Hinge pin wanted, 40 a year, for the suspension of a rover that runs in gravel dust. It joins an arm to a nylon block and must come out again for repairs.

The block is 26 mm long. The arm's fork holds it between two cheeks, each 6.75 mm long, and measures 40 mm over the outside. All bores are 3.1 mm. The pin is held by a DIN 6799 clip of size 2.3, 0.6 mm thick, at each end, and the arm should keep a little play between the clips. The hinge swings through 27 degrees. In a fall the block and the arm pull against each other with 240 N.

Grit gets into an open hinge, so the pin should be the hard partner and the nylon the one that wears. I turn it from 420 stainless, which can be hardened, and grind it to 3 mm. That leaves 0.1 mm in the bores.

Strength isn't the limit. Each cheek takes 120 N at about 3.6 mm from the block, so 0.43 N m on a section of 2.65 mm³ gives some 165 MPa, low for hardened steel.

The fork sets the length. The clip grooves start 20.25 mm from the middle, 0.25 mm outside each cheek. They are 0.65 mm wide for the 0.6 mm clip and 2.3 mm in diameter at the bottom. Outside each groove 1.2 mm of full diameter remains to back the clip, which makes 44.2 mm in all.

Both ends are chamfered by 0.3 mm to find the bores. The pin is symmetrical and goes in either way round.

The part in CadQuery (millimetres):

```python
"""Inner pin."""

import cadquery as cq

LEFT, RIGHT = -1, 1
SIDES = (LEFT, RIGHT)
LEAD_IN = 0.3
RUN = 0.25  # end play of printed hinges
ARM_W = 40
PIN_D = 3
PIN_GROOVE_D = 2.3
PIN_GROOVE_W = 0.65
PIN_END = 1.2
PIN_PLAY = RUN


def half_section(*points):
    """The section of a turned piece, from (radius, z) corners."""
    return cq.Workplane("XZ").polyline(points).close()


span = ARM_W

r, groove, a = PIN_D / 2, PIN_GROOVE_D / 2, span / 2 + PIN_PLAY
b, end = a + PIN_GROOVE_W, a + PIN_GROOVE_W + PIN_END
half = [(r, a), (groove, a), (groove, b), (r, b), (r, end - LEAD_IN), (r - LEAD_IN, end), (0, end)]
pin = half_section(*((x, s * z) for s in SIDES for x, z in half[::s])).revolve(360, (0, 0), (0, 1))

result = pin
```
